- One 600 mm end of the four-sided frame that a replaceable filter seals against. Air at up to 340 Pa above it must not leak into the room.
- Datum: outer edge of the unit's foot, at the middle of this end; heights from the ceiling grid.
- The filter brings a trough of soft gel, 12 mm wide, centred 50 mm in. Its floor is at z 15.5, the gel's surface at z 30. An edge must stand 6 to 10 mm deep in it, unbroken round the corners.
- Clamped between the foot's flange (top z 50.5, 30 mm wide) and the housing's (underside z 53, 28 mm wide). Foam tape, 20 x 1.5 mm, seals toward the housing and wants a third of squeeze.
- Four M4 screws, 20 mm in, at ±77.5 and ±232.5 mm; their nuts may lie 1 mm off.
- A test port to the space above, closed by an M5 screw, must be reachable from the room.
- 600 a year.

An extrusion in 6063-T6 gives the sealing edge, the flange and the tape's stops in one section, and one die serves all four sides of the frame. The ends are sawn at 45 degrees and welded, so the edge runs on round the corners.

The edge is 1.5 mm thick and reaches down to z 22. It stands 8 mm deep in the gel, 6.5 mm above the trough's floor, with 5.25 mm free on each side.

Two ribs, 1 mm high, bear on the housing with the tape between them. They stop its squeeze at 1 mm, however hard the screws are pulled.

The 6 mm screw holes give 1 mm of float and are drilled after welding, so that its distortion can't shift them. The port is a 6.4 mm hole for a pressed-in M5 nut. It lies 37 mm in, between the foot's flange and the edge, where the room side is open. The welded frame is anodised.

CAD program (OpenSCAD, mm):

```openscad
// Short knife rail.

$fn = 96;

ALU = 1.5;  // thickness of flange and edge
TAPE_GAP = 1.0;
CLINCH_5 = 6.4;
WIDTH = 600;
HEIGHT = 500;
SIDE = WIDTH / 2;
FOOT_Z = 53;  // underside of the housing's flange
FLANGE = 28;
BASE_TOP = FOOT_Z - TAPE_GAP - ALU;
BASE_SCREW = 20;  // inset
BASE_PITCH = 155;
BASE_SCREW_COUNT = 4;  // along an end
BASE_SCREW_HOLE = 6;
KNIFE = 50;  // inset of the edge
KNIFE_Z = 22;  // height of the edge
KNIFE_HEEL = 4;  // inset of its flange
BASE_TAPE = [6, 26];  // insets of its edges
TEST_PORT_INSET = 37;

BASE_SCREW_Y = [for (k = [0 : BASE_SCREW_COUNT - 1]) BASE_PITCH * (k - (BASE_SCREW_COUNT - 1) / 2)];
SHORT_KNIFE_HOLES = [for (x = BASE_SCREW_Y) [x, BASE_SCREW, BASE_TOP + ALU]];
TEST_PORT = [BASE_PITCH, TEST_PORT_INSET, BASE_TOP + ALU];


module holes(places, d, reach = 6) {
    for (place = places)
        translate(place)
            cylinder(d = d, h = 2 * reach, center = true);
}


// An extrusion along x, sawn at 45 degrees; section is [inset, z], and half_length holds at inset 0.
module mitred_rail(section, half_length) {
    intersection() {
        rotate([90, 0, 90])
            linear_extrude(height = 2 * half_length, center = true)
                polygon(section);
        linear_extrude(height = 2 * HEIGHT, center = true)
            polygon([[-half_length, 0], [half_length, 0], [0, half_length]]);
    }
}


// two ribs bear on the housing, with the tape between them
function knife_section() =
    let (
        top = BASE_TOP + ALU,
        outer = KNIFE - ALU / 2,
        inner = KNIFE + ALU / 2,
        near = BASE_TAPE[0],
        far = BASE_TAPE[1]
    )
    [
        [KNIFE_HEEL, BASE_TOP], [outer, BASE_TOP], [outer, KNIFE_Z], [inner, KNIFE_Z], [inner, top],
        [FLANGE, top], [FLANGE, FOOT_Z], [far, FOOT_Z], [far, top],
        [near, top], [near, FOOT_Z], [KNIFE_HEEL, FOOT_Z]
    ];


module knife_rail(half_length, screws) {
    difference() {
        mitred_rail(knife_section(), half_length);
        holes(screws, BASE_SCREW_HOLE);
    }
}


difference() {
    knife_rail(SIDE, SHORT_KNIFE_HOLES);
    holes([TEST_PORT], CLINCH_5);
}
```
